Five times a year a robot's oval base needs its front half closed off, from 85 mm above the floor up to a deck whose underside is at 341.6 mm, by something one person can take off without lifting the deck. The deck's edge runs from the side seams as 20 mm of straight, then arcs of 317 mm radius through 45°, then one nose arc of 217 mm through 90°, and should overhang by about 2 mm; the chassis edge, 98 to 103 mm above the floor, lies 4.7 mm inside the deck's. At each seam stands a flat upright face, 243.1 mm from the centreline, with M3 threads 10 mm ahead of the seam at 135, 225 and 315 mm above the floor.

The deck overhangs, so a closed hoop could not be lifted off. A half shell that draws straight forward can, and it only needs fixing at the seams.

I use 1.21 mm 5052 sheet, 256 high, which leaves 0.6 mm under the deck. The blank is about 870 mm long and weighs 870 × 256 × 1.21 × 2.68 / 10⁶ = 0.72 kg. It is laser cut flat with its six 3.4 mm holes, then rolled to radii of 315 and 215 that meet tangentially, so no crease shows under the black paint. The last stretch at each end stays flat to lie on the upright face.

Between the seams the curve stiffens the sheet. If someone leans a foot on it low down, it moves 1.5 mm and rests on the chassis edge. Each end stops 0.4 mm short of the seam, which leaves room for paint.

CAD program (CadQuery, mm):

```python
"""Front skirt; x ahead from the seams, z up from its lower edge, which stands 85 mm above the floor."""

import math
import cadquery as cq

CLEAR = {3: 3.4, 4: 4.5, 5: 5.5, 6: 6.6}
END_R, SIDE_R, BLEND, SEAM_FLAT = 215, 315, 45, 20  # the oval: end arcs, side arcs, the angle at which they meet, half the flat at each seam
OVAL_SHIFT = (SIDE_R - END_R) * math.cos(math.radians(BLEND))
HALF_WIDTH = SIDE_R - OVAL_SHIFT
SKIRT_T, SKIRT_Z, SEAM_GAP = 1.21, 85, 0.4
SKIRT_SCREW_X, SKIRT_SCREW_Z = 10, (135, 225, 315)
DECK_Z = 345
DECK_T = 3.42
SKIRT_H = DECK_Z - DECK_T - 0.6 - SKIRT_Z


def polar(radius, angle):
    return radius * math.cos(math.radians(angle)), radius * math.sin(math.radians(angle))


def oval(grow):
    """The front half of the plan of the base, so much larger all round than the outside of the skirt."""
    side, end = SIDE_R + grow, END_R + grow
    crest, tip = (SEAM_FLAT, HALF_WIDTH + grow), (SEAM_FLAT + OVAL_SHIFT + end, 0)
    dx, dy = polar(end, BLEND)
    blend = (SEAM_FLAT + OVAL_SHIFT + dx, dy)
    dx, dy = polar(side, (90 + BLEND) / 2)
    middle = (SEAM_FLAT + dx, dy - OVAL_SHIFT)
    return (
        cq.Workplane("XY")
        .moveTo(SEAM_GAP, crest[1])
        .lineTo(*crest)
        .threePointArc(middle, blend)
        .threePointArc(tip, (blend[0], -blend[1]))
        .threePointArc((middle[0], -middle[1]), (crest[0], -crest[1]))
        .lineTo(SEAM_GAP, -crest[1])
        .close()
    )


screw_holes = (
    cq.Workplane("XZ")
    .pushPoints([(SKIRT_SCREW_X, z - SKIRT_Z) for z in SKIRT_SCREW_Z])
    .circle(CLEAR[3] / 2)
    .extrude(SIDE_R, both=True)
)

skirt = oval(0).extrude(SKIRT_H).cut(oval(-SKIRT_T).extrude(SKIRT_H)).cut(screw_holes)

result = skirt
```
